We need the main cover of a solar-row cleaning robot: roof and both long sides, over battery and electronics. Datum: middle of the roof's top face.

End covers, 1.5 mm thick, continue the sides from x = ±526. They are 1,480 × 360 outside at the top, with R50 corners, and the roof covers them. Each is fixed to your part by one M4 screw a side, at x = ±604, 12 down. Four frame brackets with M4 nuts at x = ±511, 64 and 75 down, have outer faces at y = ±178.5. They start at x = ±503 and reach in to y = ±150; you lift off straight past them. Between them, the other contents stay within y = ±149.

On the roof: a glued panel with a 20 mm lead-out at (45, 42), an M10 sensor at (208, -71), three M4 lead ties. On the sides, 36 down: 25 mm buttons at x = -487 and -448 (-y), M10 and M16 fittings opposite.

Sides at least 190 deep; modules lie 258 down. Outdoors, 300 a year, no tooling.

With no money for tools, this is sheet work: one blank of 1.5 mm 5052, laser-cut, bent and powder coated. Roof and sides in one piece leave no seam above the electronics.

The sides are 208 deep, 50 clear of the modules. A long free edge of thin sheet is floppy, so each turns inward in a flange that reaches y = ±160, 11 clear of the contents. The flange stops at x = ±498, which leaves 5 to the brackets when the hood lifts.

Beyond the sides the roof runs on over the end covers, with R51 corners over their R50. Four tabs, 22 deep, drop just inside the covers with 0.2 of play and carry clinch nuts for the M4 screws, since 1.5 mm is too thin for a useful thread. At each tab the roof ends in the tab's bend, so 104 of the cover's top edge lies bare there and some rain can run in behind it, though beyond the ends of the sides and so clear of the battery and electronics. The roof has to cover the end covers there too, so this need is missed. Four separate angles of the same sheet must replace the tabs, each held by two M4 clinch studs like the ties', under a roof that runs on to y = ±180 above them. Relief slots separate tabs and walls, so each bends on its own line. Eight 4.5 holes take the bracket screws. The outline's cut edges are broken 0.25 on the flat blank with a hand deburring tool. A brush would round the holes too, and the clinch nuts and the ties' clinch studs need square edges to hold.

The model, in CadQuery:

```python
"""Hood. One sheet: top, both side walls with their return flanges, and four tabs. Origin: the middle of the top face."""

import cadquery as cq

LENGTH, WIDTH, TOP, HEM = 1480, 360, 258, 50
SKIN, SKIN_BEND = 1.5, 1.5
SEAM = 525
CORNER = 50
TAB_FROM, TAB_TO, TAB_DROP, TAB_PLAY = 552, 653, 22, 0.2
RELIEF, RELIEF_DEPTH = 1.5, 6
RETURN_X, RETURN_W, RETURN_RELIEF = 498, 20, 4.5           # the flange that stiffens each wall's lower edge
TAB_SCREW_X, TAB_SCREW_Z = 604, 246
HOOD_SCREW_X, HOOD_SCREW_Z, HOOD_SCREW_PITCH = 511, 188.5, 11
BUTTON_XS = (-487, -448)
BUTTON_Z = 222
BUTTON_D = 25
RAIN_AT = (208, -71)
RAIN_D = 10
JUNCTION_AT = (45, 42)
JUNCTION_D = 20
REAR_FITTINGS = {"Antenna": (BUTTON_XS[0], 10), "Charge inlet": (BUTTON_XS[1], 16)}     # on the far wall, opposite the buttons: x, thread
CLEAR = {3: 3.4, 4: 4.5, 5: 5.5, 6: 6.6, 8: 9}
CLINCH_HOLE = 5.4
SHEET_BREAK = 0.25
TIES = {"buttons": (-370, -24), "far wall": (-370, 24), "roof": (90, 4)}
TIE_STUD_Y = 12
TIE_STUD_D = 4
TIE_STUDS = [(x, y + TIE_STUD_Y) for x, y in TIES.values()]

HOOD_SCREW_ZS = (HOOD_SCREW_Z - HOOD_SCREW_PITCH / 2, HOOD_SCREW_Z + HOOD_SCREW_PITCH / 2)
TAB_Y = WIDTH / 2 - SKIN - TAB_PLAY         # the tabs' outer faces, inside the end covers
FOLD = SKIN + SKIN_BEND


def folded(x0, x1, y, z, y_end, z_end):
    """Bent sheet from x0 to x1, with its outer faces at y and z."""
    up = 1 if z_end > z else -1
    return (
        cq.Workplane("YZ", origin=(x0, 0, 0))
        .moveTo(y_end, z)
        .lineTo(y - FOLD, z)
        .tangentArcPoint((y, z + up * FOLD), relative=False)
        .lineTo(y, z_end)
        .lineTo(y - SKIN, z_end)
        .lineTo(y - SKIN, z + up * FOLD)
        .tangentArcPoint((y - FOLD, z + up * SKIN), relative=False)
        .lineTo(y_end, z + up * SKIN)
        .close()
        .extrude(x1 - x0)
    )


def is_narrow(face):
    """A face as wide as the sheet is thick."""
    return 2 * face.Area() / sum(e.Length() for e in face.Edges()) < 1.1 * SKIN


# The hood's flat top, as far as its bends begin.
hood = (
    cq.Workplane("XY")
    .rect(LENGTH, WIDTH)
    .extrude(-SKIN)
    .edges("|Z")
    .fillet(CORNER + 1)
)
hood = (
    hood.rarray(1, WIDTH, 1, 2)
    .rect(2 * SEAM, 2 * FOLD)
    .cutBlind(-SKIN)
    .rarray(TAB_FROM + TAB_TO, WIDTH, 2, 2)
    .rect(TAB_TO - TAB_FROM, WIDTH - 2 * (TAB_Y - FOLD))
    .cutBlind(-SKIN)
)
for x in (SEAM + RELIEF / 2, TAB_FROM - RELIEF / 2, TAB_TO + RELIEF / 2):
    hood = (
        hood.rarray(2 * x, WIDTH, 2, 2)
        .slot2D(2 * RELIEF_DEPTH + RELIEF, RELIEF, 90)
        .cutBlind(-SKIN)
    )
hood = (
    hood.pushPoints([RAIN_AT])
    .circle(RAIN_D / 2 + 0.25)
    .cutBlind(-SKIN)
    .pushPoints([JUNCTION_AT])
    .circle(JUNCTION_D / 2 + 1)
    .cutBlind(-SKIN)
    .pushPoints(TIE_STUDS)
    .circle(TIE_STUD_D / 2)
    .cutBlind(-SKIN)
)

# Side walls and tabs
for x0, x1, y, drop in (
    (-SEAM, SEAM, WIDTH / 2, TOP - HEM),
    (TAB_FROM, TAB_TO, TAB_Y, TAB_DROP),
    (-TAB_TO, -TAB_FROM, TAB_Y, TAB_DROP),
):
    wall = folded(x0, x1, y, 0, y - 2 * FOLD, -drop)
    hood = hood.union(wall).union(wall.mirror("XZ"))

# Return flanges, with a relief at each end
hood = hood.cut(
    cq.Workplane("XZ")
    .center(0, HEM - TOP)
    .rect(2 * RETURN_X, 2 * FOLD)
    .extrude(WIDTH, both=True)
)
hood = hood.cut(
    cq.Workplane("XZ")
    .center(0, HEM - TOP)
    .rarray(2 * RETURN_X + RELIEF, 1, 2, 1)
    .slot2D(2 * RETURN_RELIEF, RELIEF, 90)
    .extrude(WIDTH, both=True)
)
flange = folded(-RETURN_X, RETURN_X, WIDTH / 2, HEM - TOP, WIDTH / 2 - RETURN_W, HEM - TOP + 2 * FOLD)
hood = hood.union(flange).union(flange.mirror("XZ"))

# Screw holes in both walls
hood = hood.cut(
    cq.Workplane("XZ")
    .pushPoints([(s * HOOD_SCREW_X, z - TOP) for s in (-1, 1) for z in HOOD_SCREW_ZS])
    .circle(CLEAR[4] / 2)
    .extrude(WIDTH, both=True)
)
hood = hood.cut(
    cq.Workplane("XZ")
    .pushPoints([(s * TAB_SCREW_X, TAB_SCREW_Z - TOP) for s in (-1, 1)])
    .circle(CLINCH_HOLE / 2)
    .extrude(WIDTH, both=True)
)

# Buttons in the near wall, fittings in the far one
hood = hood.cut(
    cq.Workplane("XZ")
    .pushPoints([(x, BUTTON_Z - TOP) for x in BUTTON_XS])
    .circle(BUTTON_D / 2 + 0.15)
    .extrude(WIDTH)
)
for x, d in REAR_FITTINGS.values():
    hood = hood.cut(
        cq.Workplane("XZ")
        .pushPoints([(x, BUTTON_Z - TOP)])
        .circle(d / 2 + 0.15)
        .extrude(-WIDTH)
    )

# Break the cut outline. Round holes stay square, for clinch nuts and screw heads.
hood = (
    hood.faces()
    .filter(is_narrow)
    .edges()
    .filter(lambda e: not e.IsClosed() and e.Length() > 1.1 * SKIN)
    .chamfer(SHEET_BREAK)
)

result = hood
```
